A motor-driven ratchet wheel winds a breaker's closing spring through this pawl, then must let go. Coordinates are from the wheel's axis, with x along the face of the notch that drives. The wheel is 50 mm across, with six notches 6 mm deep and 7 mm wide along the axis, each rounded to 2.6 mm where its driving face meets its floor. The pawl swings on a 7.95 mm stud at (22, 26), carried by the driven crank; a light spring anchored at (17, −32) draws it in. The motor can give 66 N m. As winding ends, a fixed 8 mm pin passes 55.5 mm from the axis, between 73° and 81° from x, and must lift the pawl clear. It does this 10,000 times, greased, in 1,500 breakers a year.

I make the pawl a hook, so that the notch pulls it instead of pushing. The driving face lies almost under the stud, and the load of 66/0.022 = 3 kN hardly tries to turn it out.

It is laser-cut from 6 mm 16MnCr5, which leaves 1 mm of side room in the notch. Case-hardening gives a hard face over a tough core, and the hook is then ground true to the 8 mm bore. The neck beside the wheel's rim is about 9.5 mm wide. The pull passes some 8.7 mm to one side of it, which gives roughly 345 MPa in bending and tension together.

A tail reaches out to (10, 51), into the fixed pin's path. When the pin presses it inward, a swing of about 12.5° carries the hook's tip from 19 to 25.4 mm from the axis, just clear of the 25 mm rim. A 4 mm hole near the hook takes the spring's peg.

The model, in FreeCAD:

```python
"""Drive pawl."""

import math
import FreeCAD as App
import Part
from FreeCAD import Vector


def polar(centre, radius, angle):
    return Vector(centre[0] + radius * math.cos(math.radians(angle)), centre[1] + radius * math.sin(math.radians(angle)), 0)


def heading(start, end):
    return math.degrees(math.atan2(end[1] - start[1], end[0] - start[0])) % 360


RATCHET_R = 25
RATCHET_ROOT = 19
RATCHET_CORNER = 2.6
BACKLASH = 0.3
PAWL_T = 6
PAWL_BORE = 8
PAWL_PIVOT = (22, 26)
PAWL_TAIL = (10, 51)
PAWL_PEG = (29, -4)
HOOK_PEG = 4


def outline(*corners):
    """A polygon; a third number rounds that corner."""
    points = [Vector(c[0], c[1], 0) for c in corners]
    bends = []
    for i, c in enumerate(corners):
        p = points[i]
        if len(c) == 3:
            back = (points[i - 1] - p).normalize()
            ahead = (points[(i + 1) % len(points)] - p).normalize()
            half = back.getAngle(ahead) / 2
            inward = (back + ahead).normalize()
            reach = c[2] / math.tan(half)
            bends.append((p + back * reach, p + inward * (c[2] / math.sin(half) - c[2]), p + ahead * reach))
        else:
            bends.append((p,))
    edges = []
    for bend, after in zip(bends, bends[1:] + bends[:1]):
        if len(bend) == 3:
            edges.append(Part.Arc(*bend).toShape())
        edges.append(Part.LineSegment(bend[-1], after[0]).toShape())
    return Part.Face(Part.Wire(edges))


def lobes(*eyes):
    """Eyes (u, v, radius), taken anticlockwise, joined by their outer tangents."""
    corners = []
    for a, b in zip(eyes, eyes[1:] + eyes[:1]):
        normal = heading(a, b) - math.degrees(math.acos((a[2] - b[2]) / math.dist(a[:2], b[:2])))
        corners.append((polar(a, a[2], normal), polar(b, b[2], normal), normal, b))
    edges = []
    for (start, end, normal, eye), after in zip(corners, corners[1:] + corners[:1]):
        edges.append(Part.LineSegment(start, end).toShape())
        middle = polar(eye, eye[2], normal + (after[2] - normal) % 360 / 2)
        edges.append(Part.Arc(end, middle, after[0]).toShape())
    return Part.Face(Part.Wire(edges))


def drive_pawl_blank(backlash=BACKLASH):
    """A hook: the notch pulls it in line with its pivot. Pressing its tail inward lifts it out."""
    hook = outline((RATCHET_ROOT, -backlash, RATCHET_CORNER), (RATCHET_ROOT, -6, 1.5), (33, -12, 4), (36, 2, 20), (29, 29), (18, 21), (RATCHET_R + 1, 9, 20), (RATCHET_R + 1, -backlash, 0.8))
    arm = lobes((*PAWL_PIVOT, 8), (*PAWL_TAIL, 4))
    up = Vector(0, 0, PAWL_T)
    return hook.extrude(up).fuse(arm.extrude(up)).removeSplitter()


pawl = drive_pawl_blank()
for d, centre in ((PAWL_BORE, PAWL_PIVOT), (HOOK_PEG, PAWL_PEG)):
    pawl = pawl.cut(Part.makeCylinder(d / 2, PAWL_T, Vector(*centre, 0)))

result = pawl
Part.show(result)
```
